In a mower's floating shell, one tray under the hatches carries two lids, their latch, the stop bar and a badge. Datum: ground under the rear axle's middle, y rearward, z up, mm.

1. Hang it from eight cover bosses, z=224, 4.2 screws: (±94,-235), (±105,-165), (±115,-30), (±120,40).
2. Lids swing 80° on Ø3 pins, held at (±28.7,-270,234.2) and (±67.7,64,243). Their feet stop at z=256: (±62,-143), (±66,-66).
3. Latch pin Ø3: (±6.3,-66.5,261); its Ø6 spring stands at (0,-79,250).
4. Stop bar: 7.4 posts at (±42,-104), stroke 5, Ø19 springs on z=256, blows of 100 N. A plate screwed under the posts keeps it in, against z=245; pressed, it lands on z=256 at x=±12 to ±26. It must work when pressed at one end.
5. M12 switches seat at (0,-104,256) and (-84,-8,250); an 8×3 magnet lies flush at (30,-143,256).
6. Badge bosses Ø6, for 2.9 screws, end at z=221: (±20,-305). Tabs under its arms, at y=-200 and -136, lie on the tray's rim, 6 below the cover's outer surface.
7. The chassis below, top z=214, shifts ±10 in x and y. Its dial, Ø44 at (0,-236), and gauge, Ø10 at (-40.5,-177), pass through; display and keys (x=±41, y=-40 to 51) stay reachable.
8. Rain; 15,000 yearly.

One injection moulding puts every lid, switch and spring seat in one piece, so their positions do not add up errors. PC-ABS is tough enough for the blows and the hinges.

The floor is 2.5 mm thick, its top at z = 224. A hollow bridge rises from it to z = 256 for the stop bar. Two ribs under the bridge take the 100 N blow. Guide sleeves 18 mm long hold the bar's posts; their slots widen downward, so the bar can rock when one end is pressed.

Each hinge pin lies in a loop over a saddle. Pins of the mould's core come up through the floor to form the loops, so no slides are needed. The faces that shut on each other there lean 3°.

The dial's opening is 68 mm square, 12 mm clear of the dial on each side against 10 mm of float. Ribs below the floor end at z = 216.5, clear of the chassis. The latch spring's well has a drain hole.

The model, in build123d:

```python
"""Console. The tray under the hatches: it carries lids, stop button and badge."""

import functools
import math
from bisect import bisect
from build123d import *

THIN = 2.5
DRAFT = 1
RIB_DRAFT = 0.6
SHUT_OFF = 3  # lean of the faces along which one half of a mould shuts on the other
THIN_ROOT_R = 1.2
SIDES = (1, -1)
BIG = (4.2, 3.4, 4.6, 8.6)
SMALL = (2.9, 2.3, 3.3, 6)
PLAN = [(0, -483), (110, -471), (205, -433), (256, -365), (274, -245), (275, -95), (270, 40), (251, 121), (195, 143), (110, 149), (0, 152)]
HEM_Z = [(-485, 50), (-250, 56), (-20, 60), (155, 85)]
CREASE_Z = [(-485, 114), (-250, 118), (155, 140)]
CREASE_IN = [(-485, 5.5), (155, 3.5)]
JOINT_Z = [(-450, 144), (-300, 150), (-80, 155), (140, 157)]
JOINT_IN = [(-485, 36), (-365, 26), (-150, 12), (155, 17)]
LEDGE = 1  # the skirt's bright top edge outside the cover
SPINE_Z = [(-460, 150), (-380, 195), (-290, 237), (-180, 266), (-70, 278), (20, 275), (90, 252), (150, 216)]
WING_Z = [(-460, 142), (-400, 166), (-320, 177), (-240, 183), (-160, 208), (-70, 248), (10, 255), (80, 236), (150, 200)]
RIDGE_X = [(-460, 86), (-300, 104), (-60, 126), (150, 132)]
CROWN = 11.5  # the spine falls so far at 100 from the middle
EDGE_SLOPE = (1.1, 3.5)  # rise of the rolled edge for each mm inward, at nose and tail
EDGE_FULL = 4.5
COVER_MIDDLE = -140
HATCH = [(0, -363), (42, -345), (68, -291), (86, -215), (96, -127), (105, 0), (110, 93)]
BADGE_END = -293
STOP_FRONT = -128
ARM_W = [(BADGE_END, 5), (STOP_FRONT, 3.5)]  # the badge's arms beside the height lid
HEIGHT_HINGE = (-270, 234.2, 31)  # y, z, and x of the lid's lugs
PANEL_HINGE = (64, 243, 70)
HINGE_PIN = 3
LUG_W = 3.6
LID_SLOTS = [[(66, -294), (70, -284), (70, -266), (40, -266), (40, -271.5), (31, -274)], [(110.5, 93), (109.6, 57), (78, 57), (78, 68.5)]]  # the lids' tails swing down through the console
LID_FEET = {"height": (62, -143), "panel": (66, -66)}
CATCH_X = 30
LATCH_AT = (-66.5, 261)
LATCH_W = 8
LATCH_ARM = (18.5, 3.3, 2.5)
LATCH_SPRING_Y, LATCH_SPRING_Z = LATCH_AT[0] - 12.5, (250, LATCH_AT[1] + LATCH_ARM[1] - LATCH_ARM[2])
STOP_Y = -104
STOP_POST_X = 42
STOP_SLOT, STOP_SLOT_FOOT = (8.6, 8.4), (10.8, 8.8)  # the posts run in slots that widen downward, so that the bar rocks when one end is pressed
TRAY_Z = 224
TRAY_BRIDGE_Z = 256
TRAY_SLEEVE_Z = 245
TRAY_SLEEVE_TOP = 263
TRAY_ENDS, TRAY_RIB_Z, TRAY_SPRUE_AT = (-298, 95), TRAY_Z - 7.5, (10, -178)
TRAY_SCREWS = [(s * x, y) for x, y in [(94, -235), (105, -165), (115, -30), (120, 40)] for s in SIDES]
BADGE_SCREWS, BADGE_SEAT = [(s * 20, -305) for s in SIDES], TRAY_Z - 3  # its bosses stand in sunk seats
TRAY_RIM = 6
M12_HOLE = 12.3
CUTTER_Y = -170
MODULE = 1.5
NUT_TEETH = 70
PINION_TEETH = 18
DIAL_Y = CUTTER_Y - MODULE * (NUT_TEETH + PINION_TEETH) / 2
DIAL_D = 42
GAUGE_AT = (-40.5, -7)
GAUGE_D = 10
FLOAT = 10
MAGNET_D, MAGNET_T, MAGNET_SEAT = 8, 3, 8.15
SWITCH_WELL = 24
STOP_SWITCH = (0, STOP_Y, TRAY_BRIDGE_Z)
LID_SWITCH = (-84, -8, 250)
PANEL_Y = 3


def lean(height, draft=DRAFT):
    return abs(height) * math.tan(math.radians(draft))


def curve(rows):
    """The natural spline through rows of (place, size), as a function."""
    t, v = zip(*rows)
    h = [b - a for a, b in zip(t, t[1:])]
    bend = [0.0] * len(t)
    for _ in range(30):
        for i in range(1, len(t) - 1):
            bend[i] = (6 * ((v[i + 1] - v[i]) / h[i] - (v[i] - v[i - 1]) / h[i - 1]) - h[i - 1] * bend[i - 1] - h[i] * bend[i + 1]) / (2 * (h[i - 1] + h[i]))

    def size(at):
        i = min(max(bisect(t, at) - 1, 0), len(h) - 1)
        a, b = (t[i + 1] - at) / h[i], (at - t[i]) / h[i]
        return a * v[i] + b * v[i + 1] + ((a**3 - a) * bend[i] + (b**3 - b) * bend[i + 1]) * h[i] ** 2 / 6

    return size


def eased(t):
    t = min(max(t, 0), 1)
    return t * t * (3 - 2 * t)


def outline(points, radius=0, grow=0):
    """A sketch through these corners, rounded, and offset outward by grow."""
    with BuildSketch() as sketch:
        with BuildLine():
            Polyline(*points, close=True)
        make_face()
        if radius:
            fillet(sketch.vertices(), radius)
        if grow:
            offset(amount=grow)
    return sketch.sketch


def window(width, length, radius, x=0, y=0):
    with BuildSketch() as sketch:
        with Locations((x, y)):
            RectangleRounded(width, length, radius) if radius else Rectangle(width, length)
    return sketch.sketch


def section(points):
    """A sketch of (radius, z) corners, to revolve about z."""
    return Plane.XZ * outline(points)


def drafted(sketch, wide, narrow, draft=DRAFT):
    """The sketch, extruded from z = wide to z = narrow with draft."""
    face = Pos(0, 0, wide) * sketch.face()
    if face.normal_at().Z * (narrow - wide) < 0:
        face = -face
    return Solid.extrude_taper(face, (0, 0, narrow - wide), draft)


def rib(a, b, root, tip, thickness=2):
    """A drafted rib from a to b in plan, so thick at z = root."""
    way = Vector(*b) - Vector(*a)
    side = Vector(-way.Y, way.X).normalized() * thickness / 2
    return drafted(outline([Vector(*a) - side, Vector(*b) - side, Vector(*b) + side, Vector(*a) + side]), root, tip, RIB_DRAFT)


def turned(points):
    return Solid.revolve(section(points).face(), 360, Axis.Z)


def post(d, tip, root, draft=RIB_DRAFT):
    """A drafted round post, d across at z = tip."""
    return turned([(0, tip), (d / 2, tip), (d / 2 + lean(root - tip, draft), root), (0, root)])


def bore(d, mouth, floor, lead=0.4, draft=0):
    """A round hole with a lead-in, d across at z = mouth."""
    way = math.copysign(1, floor - mouth)
    return turned([(0, mouth), (d / 2 + lead, mouth), (d / 2, mouth + way * lead), (d / 2 - lean(floor - mouth, draft), floor), (0, floor)])


def hole(d, z0, z1):
    return Solid.make_cylinder(d / 2, abs(z1 - z0), Plane.XY.offset(min(z0, z1)))


def domed(body, radius, end=-1):
    """The body with the edges of its top rounded; end=0 rounds those of its foot."""
    return body.fillet(radius, body.edges().group_by(Axis.Z)[end])


def roots(builder, *levels):
    """The edges along which the last feature meets the piece; with levels, those at these heights."""
    edges = builder.edges(Select.NEW)
    return edges.filter_by(lambda edge: any(abs(edge.center().Z - z) < 0.01 for z in levels)) if levels else edges


hem_z, crease_z, crease_in, joint_z, joint_in = map(curve, (HEM_Z, CREASE_Z, CREASE_IN, JOINT_Z, JOINT_IN))
spine_z, wing_z, ridge_x, arm_w = map(curve, (SPINE_Z, WING_Z, RIDGE_X, ARM_W))
hatch_x = curve([(y, x) for x, y in HATCH[2:]])


def rolled(height, joint, inward):
    """The cover's height so far inward of its rim, where the top rolls down into the joint."""
    slope = EDGE_SLOPE[0] + (EDGE_SLOPE[1] - EDGE_SLOPE[0]) * eased((joint + 400) / 380)
    rise, full = slope * inward, max(height - joint_z(joint), 8)
    return joint_z(joint) + rise / (1 + (max(rise, 0) / full) ** EDGE_FULL) ** (1 / EDGE_FULL)


def hatch_z(x, y):
    """The cover's height where the hatches lie in it."""
    end = PLAN[0][1] if y < COVER_MIDDLE else PLAN[-1][1]
    rim = end - math.copysign(joint_in(end) + LEDGE, end)
    return rolled(spine_z(y), rim, abs(rim - y)) - CROWN * (x / 100) ** 2


def crown_arc(half, y, rise, way=1):
    return Edge.make_spline([(way * x * half, y, hatch_z(x * half, y) + rise) for x in (1, 0.5, 0, -0.5, -1)], parameters=[0, 1, 2, 3, 4])


def closed(*parts):
    """A wire through these edges and points, with straight lines between them."""
    ends = [(p @ 0, p @ 1) if isinstance(p, Edge) else (Vector(p), Vector(p)) for p in parts]
    edges = []
    for k, part in enumerate(parts):
        edges += [part] * isinstance(part, Edge) + [Edge.make_line(ends[k][1], ends[(k + 1) % len(parts)][0])]
    return Wire(edges)


@functools.cache
def under_hatch(rise):
    """All that lies under the hatches' surface, raised so far."""
    return Solid.make_loft([closed(crown_arc(170, y, rise), (-170, y, 100), (170, y, 100)) for y in range(-385, 116, 20)])


def tray_wire(grow, z):
    side = [(hatch_x(y) + 2 + grow, y, z) for y in (TRAY_ENDS[0] - grow, -250, -200, -130, -50, 30, TRAY_ENDS[1] + grow)]
    return closed(Edge.make_spline(side), Edge.make_spline([(-x, y, z) for x, y, z in side[::-1]]))


def tray_hump(wall=0):
    """The bridge under the stop button, or the room so far under it."""
    return domed(drafted(window(160 - 2 * wall, 104 - 2 * wall, 10 - wall, y=STOP_Y), TRAY_Z - 1 - wall, TRAY_BRIDGE_Z - wall, 5), THIN_ROOT_R + THIN - wall)


def pin_seats():
    """Each pin's loop in the console, as (x, y, z, the floor that it stands on, the way from it to the saddle)."""
    lids = [(s * (x - 2.3), y, z, TRAY_Z, -s) for y, z, x in (HEIGHT_HINGE, PANEL_HINGE) for s in SIDES]
    return lids + [(s * (LATCH_W / 2 + 2.3), *LATCH_AT, TRAY_BRIDGE_Z, s) for s in SIDES]


def loop_cheeks(x, y, z, floor, proud=0):
    """The room between the two sides of a hinge loop, which lean, since the core's pin shuts on the cavity along them."""
    half = LUG_W / 2 + proud
    side = [(x + half - lean(5, SHUT_OFF), z + 5), (x + half + lean(z - floor + 7, SHUT_OFF), floor - 7)]
    return extrude(Plane.XZ.offset(-y) * outline([*side, *[(2 * x - a, b) for a, b in side[::-1]]]), amount=6, both=True, mode=Mode.PRIVATE)


def hinge_loop(x, y, z, floor):
    with BuildPart() as loop:
        add(drafted(window(8, 7.6, 0, x, y), floor - 1, z + 3.5, RIB_DRAFT))
        fillet(loop.edges().filter_by(Axis.X).group_by(Axis.Z)[-1], 3.2)
        add(loop_cheeks(x, y, z, floor), mode=Mode.INTERSECT)
    return loop.part


def hinge_windows():
    """The slots under the console's hinge loops, each ending in half of the pin's bore."""
    with BuildPart() as slots:
        for x, y, z, floor, _ in pin_seats():
            depth = z - floor + 6
            with BuildSketch(Plane.YZ.offset(x)):
                with Locations((y, z)):
                    Circle(HINGE_PIN / 2 + 0.12)
                    Polygon((-1.62, 0), (-1.62 - lean(depth), -depth), (1.62 + lean(depth), -depth), (1.62, 0), align=None)
            extrude(amount=4, both=True)
        add(Compound([loop_cheeks(x, y, z, floor, 0.02) for x, y, z, floor, _ in pin_seats()]), mode=Mode.INTERSECT)
    return slots.part


def switch_well(top, foot, wall=0):
    """A hollow tower for a plunger switch, or the room so far inside it."""
    return domed(post(SWITCH_WELL + 2 * (THIN - wall), top - wall, foot, DRAFT), THIN_ROOT_R + THIN - wall)


with BuildPart() as tray:
    add(Solid.make_loft([tray_wire(THIN + 0.6, TRAY_Z - THIN), tray_wire(THIN - 0.2, 285)], ruled=True))
    add(domed(Solid.make_loft([tray_wire(0, TRAY_Z), tray_wire(0.8, 288)], ruled=True), THIN_ROOT_R, 0), mode=Mode.SUBTRACT)
    add(under_hatch(-TRAY_RIM), mode=Mode.INTERSECT)
    add([tray_hump(), Pos(*LID_SWITCH[:2]) * switch_well(LID_SWITCH[2], TRAY_Z - 1)])
    fillet(roots(tray, TRAY_Z), THIN_ROOT_R)
    add([tray_hump(THIN), Pos(*LID_SWITCH[:2]) * switch_well(LID_SWITCH[2], TRAY_Z - THIN, THIN)], mode=Mode.SUBTRACT)
    with BuildSketch(Plane.XY.offset(TRAY_Z - THIN)):  # ears for the screws
        for x, y in TRAY_SCREWS:
            with Locations((x - math.copysign(6, x), y)):
                SlotCenterToCenter(12, 13)
    extrude(amount=THIN)
    fillet(roots(tray, TRAY_Z).filter_by(lambda edge: abs(edge.center().X) > hatch_x(edge.center().Y) + 1), THIN_ROOT_R)
    with Locations(*BADGE_SCREWS):  # sunk seats for the badge's bosses
        add(post(SMALL[3] + 5, BADGE_SEAT - THIN, TRAY_Z - THIN))
        add(Solid.extrude(Pos(0, 0, TRAY_Z - THIN) * window(SMALL[3] + 6, 13, 3, y=0.5).face(), (0, 0, THIN)))
        add([bore(SMALL[3] + 0.6, TRAY_Z, BADGE_SEAT, draft=DRAFT), hole(SMALL[2], BADGE_SEAT - THIN, TRAY_Z)], mode=Mode.SUBTRACT)
    with Locations(*[(s * STOP_POST_X, STOP_Y) for s in SIDES]):
        add([drafted(window(14.4, 12.8, 5), TRAY_BRIDGE_Z - 1, end, RIB_DRAFT) for end in (TRAY_SLEEVE_Z, TRAY_SLEEVE_TOP)])
        fillet(roots(tray, TRAY_BRIDGE_Z, TRAY_BRIDGE_Z - THIN), THIN_ROOT_R)
        add(Solid.make_loft([Pos(0, 0, z) * window(*size, 4).wire() for size, z in ((STOP_SLOT_FOOT, TRAY_SLEEVE_Z), (STOP_SLOT, TRAY_SLEEVE_TOP))], ruled=True), mode=Mode.SUBTRACT)
    add([rib((s * 15, STOP_Y - 47.6), (s * 15, STOP_Y + 47.6), TRAY_BRIDGE_Z - 1, TRAY_SLEEVE_Z + 1) for s in SIDES])  # these take a blow on the stop bar
    with Locations((CATCH_X, LID_FEET["height"][1])):
        add(post(MAGNET_D + 3.4, TRAY_BRIDGE_Z - MAGNET_T - 1.6, TRAY_BRIDGE_Z - 1))
        add(bore(MAGNET_SEAT, TRAY_BRIDGE_Z, TRAY_BRIDGE_Z - MAGNET_T), mode=Mode.SUBTRACT)
    with Locations((0, LATCH_SPRING_Y)):  # the latch spring's well, which drains
        add(post(10.4, LATCH_SPRING_Z[0] - 2, TRAY_BRIDGE_Z - 1))
        add([bore(6.8, TRAY_BRIDGE_Z, LATCH_SPRING_Z[0], draft=DRAFT), hole(3, LATCH_SPRING_Z[0] - 2, TRAY_BRIDGE_Z)], mode=Mode.SUBTRACT)
    for x, y, z, floor, way in pin_seats():  # a loop over each pin, a saddle under it, and a wall that it is pressed in against
        add([hinge_loop(x, y, z, floor), drafted(window(4.8, 7, 0, x + way * 4.1, y), floor - 1, z - HINGE_PIN / 2 - 0.12, RIB_DRAFT)])
        if floor == TRAY_Z or way < 0:
            add(drafted(window(2, 7, 0, x + way * 7.3, y), floor - 1, z + 2, RIB_DRAFT))
    y, z, _ = PANEL_HINGE  # notches in the rim let the ram reach the panel lid's pins
    add([drafted(window(14, 6, 0, s * (hatch_x(y) + 3), y), z + 10, z - 2.5) for s in SIDES], mode=Mode.SUBTRACT)
    y, _, x = HEIGHT_HINGE  # ribs under the floor take the open lid's leverage
    add([rib((s * (x + aside), y - ahead), (s * (x + aside), y + length), TRAY_Z - 1, TRAY_RIB_Z) for s in SIDES for aside, ahead, length in ((-6.2, 2.8, 3.5), (5.5, 1.6, 64))])
    add(rib((6 - x, y - 2.2), (x - 6, y - 2.2), TRAY_Z - 1, TRAY_Z - 7))
    add(Pos(*TRAY_SPRUE_AT) * post(5, TRAY_RIB_Z, TRAY_Z - 1, 3))  # what is left of the sprue
    add(hinge_windows(), mode=Mode.SUBTRACT)
    with BuildSketch(Plane.XY.offset(TRAY_Z - THIN)):
        for at, d in (((0, DIAL_Y), DIAL_D + 2), ((GAUGE_AT[0], CUTTER_Y + GAUGE_AT[1]), GAUGE_D)):  # room for the float, along and across at once
            with Locations(at):
                RectangleRounded(d + 2 * FLOAT + 4, d + 2 * FLOAT + 4, d / 2 + 2)
        with Locations((0, PANEL_Y)):
            RectangleRounded(124, 106, 10)
        for slot in LID_SLOTS:
            add(outline(slot[::-1] + [(-x, y) for x, y in slot]))
        with Locations(*TRAY_SCREWS):
            Circle(BIG[2] / 2)
    extrude(amount=THIN + THIN_ROOT_R, mode=Mode.SUBTRACT)
    add([Pos(*at) * hole(M12_HOLE, -THIN, 0) for at in (STOP_SWITCH, LID_SWITCH)], mode=Mode.SUBTRACT)

result = tray.part
```
